- The tilting body of a hollow robot wrist. Datum: pitch axis (y) crosses tool axis (x).
- Reducer for the tool's twist: 86 mm body, 104 mm flange seated at x 76, eight M4 on 95 mm. Its 60-tooth, module 1 ring gear runs at x 45 to 52.
- A 30 mm bearing cartridge lies parallel to x at y 42.5, ending at x 41; its pinion drives the ring gear.
- Two mitre gears, module 1 with 22 teeth, drive the cartridge from a shaft through the far pivot stub; their axes cross at x 0, y 42.5. A 30 × 6 mm end cap closes the bore behind them at x −21.
- Far pivot stub: 28 mm pilot, face at y 61, four M4 at radius 20.
- Near pivot arm: flat foot at x 36, y −40; M5 screws at z ±37, 4 mm pins at z ±20.
- A cap closes the front at x 93: four M3 on 113 mm.
- Shaft seal 40 × 47 × 4 behind the gears; 20 mm cable through the middle.
- Fork cheeks at y ±63; pitch ±130°. At pitch zero a 5 mm pin through the far cheek enters the body at x 33, z −19.
- 6 kg at x 104; pitch drive peaks at 43 N m.
- Greased inside, spatter outside. 300 a year.

The fork leaves 126 mm, so the ring is 122 mm across. Round the reducer's flange that leaves a wall of about 8 mm. The cap's M3 screws sit in this wall, so lugs reach out to a 65 mm radius to give them metal without widening the body toward the cheeks.

A356, sand cast face down over one core, gives the ring and the far ear in one piece. The near side is a flat pad: with that arm separate, the wrist can enter the fork from the front.

Gear mesh depends on the distance between the reducer seat and the cartridge bore, 42.5 mm, so both are machined rather than cast. The gear room is 68 mm across, enough for the 62 mm ring gear, and ends at a seat for the rear seal.

Grease ways with screwed plugs lead into the gear room.

The part in build123d (millimetres):

```python
"""Wrist housing."""

import math
from functools import cache
from typing import NamedTuple
from build123d import *

X, Y, Z = Vector(1, 0, 0), Vector(0, 1, 0), Vector(0, 0, 1)
FLANGE_X = 104
STOCK, THIN_STOCK, DRAFT, LEAD, PRINT = 3, 2, 1.5, 0.5, 25  # machining stock, draft, lead-in chamfer, length of a core print
PLAY = 0.02
PITCH = {3: 0.5, 4: 0.7, 5: 0.8, 6: 1, 8: 1.25, 10: 1.5, 12: 1.75}
DRILL_POINT = 0.3  # of the diameter, at 118 degrees
SMALL_VENT = (10, 1, 8)


class Holes(NamedTuple):
    """Holes from the points at, on a face that looks along out. A tapped one is drilled 3 pitches past its thread."""
    name: str
    at: list
    out: Vector
    d: float
    depth: float
    kind: str = "drilled"  # or tapped, reamed
    seat: tuple = None  # counterbore: diameter, depth
    pitch: float = None

    def drill(self):
        """The drill's diameter and the depth of its shoulder."""
        if self.kind == "tapped":
            pitch = self.pitch or PITCH[self.d]
            return round(self.d - pitch + 0.001, 1), self.depth + 3 * pitch
        return (round(self.d - 0.2, 1), self.depth + 1) if self.kind == "reamed" else (self.d, self.depth)

    def solids(self):
        d, depth = self.drill()
        steps = [(self.seat[0] / 2, 0), (self.seat[0] / 2, -self.seat[1]), (self.d / 2, -self.seat[1])] if self.seat else [(self.d / 2, 0)]
        steps += [(self.d / 2, -self.depth)] + ([(d / 2, -self.depth), (d / 2, -depth)] if d != self.d else [])
        steps = [*steps[1:], (0, -depth - DRILL_POINT * d)] if depth else [steps[1], (0, steps[1][1])]  # no depth: the flat-bottomed seat alone
        tool = turned([(0, 1), (steps[0][0], 1), *steps])
        return [tool.moved(seated(p, self.out)) for p in self.at]


class Bore(NamedTuple):
    """A round seat from the point at. cored: the hole that is there before; a fit is H7 and has a lead-in."""
    name: str
    at: Vector
    out: Vector
    d: float
    depth: float
    cored: float = 0
    fit: bool = False
    over: float = 1  # cleared above the mouth
    lead: bool = True

    def solids(self):
        r = self.d / 2
        mouth = [(r + LEAD, self.over), (r + LEAD, 0), (r, -LEAD)] if self.fit and self.lead else [(r, self.over)]
        return [turned([(0, self.over), *mouth, (r, -self.depth), (0, -self.depth)]).moved(seated(self.at, self.out))]


class Pocket(NamedTuple):
    """All within an outline is cleared from the floor up to height, which is negative against the plane's normal. A free face has no walls."""
    name: str
    floor: Plane
    circles: list
    height: float
    free: bool = False

    def solids(self):
        return [Solid.extrude(self.floor * outline(self.circles), self.floor.z_dir * self.height)]


def cut(*features):
    for feature in features:
        add(feature.solids(), mode=Mode.SUBTRACT)


def tapped(name, at, out, size, depth):
    return Holes(name, list(at), out, size, depth, "tapped")


def port(name, at, out, plug, depth):
    """A grease way, drilled at the tapping size of the plug that closes it."""
    d, pitch, length = plug
    return [Holes(name, [at], out, d - pitch, depth), Holes(name, [at], out, d, length + 3, "tapped", pitch=pitch)]


def seated(at, out, x=None):
    """The place whose z looks along out from the point at."""
    return Plane(at, x_dir=x or (Y if abs(out.X) > 0.9 else X), z_dir=out).location


def ring(at, out, pcd, count, start=0):
    place = seated(at, out)
    return [(place * Rot(0, 0, start + 360 * k / count) * Pos(pcd / 2, 0)).position for k in range(count)]


def polar(r, degrees):
    return r * math.cos(math.radians(degrees)), r * math.sin(math.radians(degrees))


def flank(y):
    """The plane across a link at y, with x and z as its axes; its normal points to -y."""
    return Plane.XZ.offset(-y)


def beside(points, y):
    return [Vector(x, y, z) for x, z in points]


def rectangle(u0, u1, v0, v1, r):
    return [(u0 + r, v0 + r, r), (u1 - r, v0 + r, r), (u1 - r, v1 - r, r), (u0 + r, v1 - r, r)]


def normals(circles):
    """The direction, in radians, in which each straight of the band faces."""
    return [math.atan2(b[1] - a[1], b[0] - a[0]) - math.acos((a[2] - b[2]) / math.dist(a[:2], b[:2])) for a, b in zip(circles, circles[1:] + circles[:1])]


def outline(circles):
    if len(circles) == 1:
        return Face(Wire.make_circle(circles[0][2], Plane((*circles[0][:2], 0))))
    point = lambda c, t: (c[0] + c[2] * math.cos(t), c[1] + c[2] * math.sin(t))
    ways, edges = normals(circles), []
    for k, c in enumerate(circles):
        turn = (ways[k] - ways[k - 1]) % math.tau - math.tau * (c[2] < 0)
        if c[2]:
            edges.append(Edge.make_three_point_arc(*(point(c, ways[k - 1] + f * turn) for f in (0, 0.5, 1))))
        edges.append(Edge.make_line(point(c, ways[k]), point(circles[(k + 1) % len(circles)], ways[k])))
    return Face(Wire(edges))


def slab(plane, circles, height, draft=DRAFT, edge=0):
    """An outline drawn up from a plane with draft, its top edge rounded. A negative height goes against the normal."""
    solid = Solid.extrude_taper(outline(circles), (0, 0, abs(height)), draft) if draft else Solid.extrude(outline(circles), (0, 0, abs(height)))
    if edge:
        solid = solid.fillet(edge, solid.faces().sort_by(Axis.Z)[-1].edges())
    return (solid if height > 0 else solid.mirror(Plane.XY)).moved(plane.location)


def turned(profile):
    """A profile of (radius, z) corners, revolved about z. A third number rounds that corner."""
    face = Face(Wire.make_polygon([(p[0], 0, p[1]) for p in profile]))
    for r, z, radius in (p for p in profile if len(p) == 3):
        face = face.fillet_2d(radius, [face.vertices().sort_by_distance((r, 0, z))[0]])
    return Solid.revolve(face, 360, Axis.Z)


class Reducer(NamedTuple):
    """A reducer with its own output bearing and seal: flange from z = 0 up, rear pilot below it, output face on top, with a dowel on +x."""
    name: str
    od: float
    body: float
    flange: float
    front: float
    rear: float
    pcd: float
    count: int
    screw: int
    output: float
    out_pcd: float
    out_count: int
    out_screw: int
    out_thread: float
    sleeve: float
    pin: float
    pin_r: float
    grams: tuple

    @property
    def face(self):
        return self.flange + self.front + 4

    def holes(self, place, z=0):
        return [(place * Pos(p)).position for p in ring((0, 0, z), Z, self.pcd, self.count, 180 / self.count)]

    def out_holes(self, place, above=0):
        return [(place * Pos(p)).position for p in ring((0, 0, self.face + above), Z, self.out_pcd, self.out_count, 180 / self.out_count)]


TWIST_REDUCER = Reducer("large-bore strain wave reducer size 25, 30 to 1, 15 N m (25 at most), hollow shaft 41, crossed roller bearing for 93 N m of tilt", 104, 86, 8, 5,
                        22, 95, 8, 4, 72, 63, 8, 4, 8, 48, 4, 31.5, (600, 500, 200))
PITCH_ZERO = (33, -19, 5)
RING_R = 61
RING_X = (36, 93)
CAP_PCD = 113
RING_LUG = (9, 65, 40)
EAR_R = 28
EAR_Y = (23, 61)
NEAR_EAR_Y = (-47, -33)
EAR_SCREW_Z = 37
EAR_PIN_Z = 20
EAR_PIN = (4, 10)
FLANGE_T = 11
TWIST_SEAT = FLANGE_X - FLANGE_T - TWIST_REDUCER.face
TWIST_AT = seated((TWIST_SEAT, 0, 0), X)
REAR_SEAL, GEAR_ROOM, WRIST_VENTS = (40, 47, 4), (68, 41, 53), (-70, 70)  # gear room: diameter, from, to; angles of its grease plugs
RING_MODULE = 1
RING_TEETH = (25, 60)
TRANSFER_Y = RING_MODULE * sum(RING_TEETH) / 2
TRANSFER_BEARING, TRANSFER_BEARING_X, TRANSFER_ROOM, END_CAP = (12, 24, 6), (21, 35), 28, (30, 6)  # 6901
TRUNNION_PILOT = (28, 3)
TRUNNION_SCREWS = [polar(20, angle) for angle in (60, 120, 240, 300)]
MITRE_VENT = (4, 41)  # x and y of the mitre gears' grease inlet and outlet, above and below them


def machine(cuts):
    """Cuts the features of all set-ups from the part that is being built."""
    for features in cuts.values():
        cut(*features)


@cache
def wrist_body():
    front, rear, (inner, outer) = RING_X[1] + THIN_STOCK, RING_X[0] - THIN_STOCK, EAR_Y
    parting = Plane.YZ.offset(front)
    post = lambda r, length, edge: turned([(0, 0), (r, 0), (r - length * math.tan(math.radians(1)), length, edge), (0, length)])
    with BuildPart() as wrist:
        add(post(RING_R, front - rear, 4).moved(seated((front, 0, 0), -X)))
        for angle in (45, 90, 135, 225, 270, 315):  # lugs
            centre = Vector(0, *polar(RING_LUG[1] - RING_LUG[0], angle))
            add(post(RING_LUG[0], RING_LUG[2], 6).moved(seated(centre + X * front, -X, -centre)))
        ear = slab(parting, rectangle(inner - 2, outer + THIN_STOCK + 2, -EAR_R - 3, EAR_R + 3, 5), EAR_END - STOCK - front, 1)
        add(ear & slab(flank(0), [(0, 0, EAR_R), (front + 20, 0, EAR_R + 6)], -100, 0))
    return wrist.part


@cache
def wrist_room():
    flange, seat, gear = [d / 2 - STOCK for d in (TWIST_REDUCER.od, TWIST_REDUCER.body, GEAR_ROOM[0])]
    return turned([(0, GEAR_ROOM[1] + STOCK), (gear - 1, GEAR_ROOM[1] + STOCK), (gear, GEAR_ROOM[2] + STOCK), (seat - 1, GEAR_ROOM[2] + STOCK), (seat, TWIST_SEAT + STOCK),
                   (flange - 1, TWIST_SEAT + STOCK), (flange, RING_X[1] + THIN_STOCK), (flange - 2, RING_X[1] + PRINT), (0, RING_X[1] + PRINT)]).moved(seated((0, 0, 0), X))


EAR_MID = sum(NEAR_EAR_Y) / 2
EAR_POINTS = [Vector(RING_X[0], EAR_MID, v * EAR_SCREW_Z) for v in (-1, 1)]
EAR_PINS = [Vector(RING_X[0], EAR_MID, v * EAR_PIN_Z) for v in (-1, 1)]
CAP_POINTS = ring((RING_X[1], 0, 0), X, CAP_PCD, 4, 45)
EAR_END, TRANSFER_SHOULDER = 7 - EAR_R, TRANSFER_BEARING_X[1] + TRANSFER_BEARING[2]
SPACER_X = (TRANSFER_BEARING_X[0] + TRANSFER_SHOULDER) / 2
SPACER_HOLE = tapped("spacer screw", [Vector(SPACER_X - 4, TRANSFER_Y, -EAR_R - 2)], -Z, 4, EAR_R + 3.5 - END_CAP[0] / 2)
WRIST_VENT_HOLES = [port("grease way", Vector(sum(GEAR_ROOM[1:]) / 2, 0, 0) + out * (RING_R - 1), out, SMALL_VENT, RING_R - GEAR_ROOM[0] / 2 + 1)
                    for out in (Vector(0, *polar(1, angle)) for angle in WRIST_VENTS)]
WRIST_VENT_HOLES += [port("mitre grease way", Vector(*MITRE_VENT, v * EAR_R), Z * v, SMALL_VENT, EAR_R - END_CAP[0] / 2 + 2) for v in (-1, 1)]
WRIST_DRILLED = [SPACER_HOLE, *(hole for vent in WRIST_VENT_HOLES for hole in vent)]
WRIST_CUTS = dict(
    front=[Pocket("cap face", Plane.YZ.offset(RING_X[1]), rectangle(-68, 70, -70, 70, 3), THIN_STOCK + 3, True),
           Bore("flange room", (RING_X[1], 0, 0), X, TWIST_REDUCER.od + 1, RING_X[1] - TWIST_SEAT, TWIST_REDUCER.body - 10),
           Bore("reducer seat", (TWIST_SEAT, 0, 0), X, TWIST_REDUCER.body, TWIST_SEAT - GEAR_ROOM[2], GEAR_ROOM[0] - 10, True),
           Bore("gear room", (GEAR_ROOM[2], 0, 0), X, GEAR_ROOM[0], GEAR_ROOM[2] - GEAR_ROOM[1]),
           Bore("seal seat", (GEAR_ROOM[1], 0, 0), X, REAR_SEAL[1], REAR_SEAL[2], fit=True),
           Bore("cable bore", (GEAR_ROOM[1] - REAR_SEAL[2], 0, 0), X, REAR_SEAL[0] + 2, 6),
           tapped("reducer screws", TWIST_REDUCER.holes(TWIST_AT), X, TWIST_REDUCER.screw, 10), tapped("cap screws", CAP_POINTS, X, 3, 7)],
    rear=[Pocket("ear face", Plane.YZ.offset(RING_X[0]), rectangle(-66, NEAR_EAR_Y[1] + 8, -58, 58, 9), -THIN_STOCK - 1),
          tapped("ear screws", EAR_POINTS, -X, 5, 12),
          Holes("ear pins", EAR_PINS, -X, EAR_PIN[0] + PLAY, 6, "reamed"),
          Bore("plug face", (EAR_END, TRANSFER_Y, 0), -X, 54, 0, over=8),
          Holes("pinion room", [Vector(EAR_END, TRANSFER_Y, 0)], -X, TRANSFER_ROOM, 0, seat=(TRANSFER_ROOM, GEAR_ROOM[2] + 0.5 - EAR_END)),
          Bore("transfer bore", (EAR_END, TRANSFER_Y, 0), -X, END_CAP[0], TRANSFER_SHOULDER - EAR_END, TRANSFER_ROOM, True)],
    side=[Pocket("trunnion face", flank(EAR_Y[1]), rectangle(-34, RING_X[1] + 4, -38, 38, 3), -THIN_STOCK - 3, True),
          Bore("trunnion seat", (0, EAR_Y[1], 0), Y, TRUNNION_PILOT[0], EAR_Y[1] - TRANSFER_Y - 3, fit=True),
          tapped("trunnion screws", beside(TRUNNION_SCREWS, EAR_Y[1]), Y, 4, 8),
          Holes("zero pin hole", beside([PITCH_ZERO[:2]], EAR_Y[1]), Y, PITCH_ZERO[2], 6, "reamed")])

with BuildPart() as wrist:
    add(wrist_body())
    add(wrist_room(), mode=Mode.SUBTRACT)
    machine(WRIST_CUTS)
    cut(*WRIST_DRILLED)

result = wrist.part
```
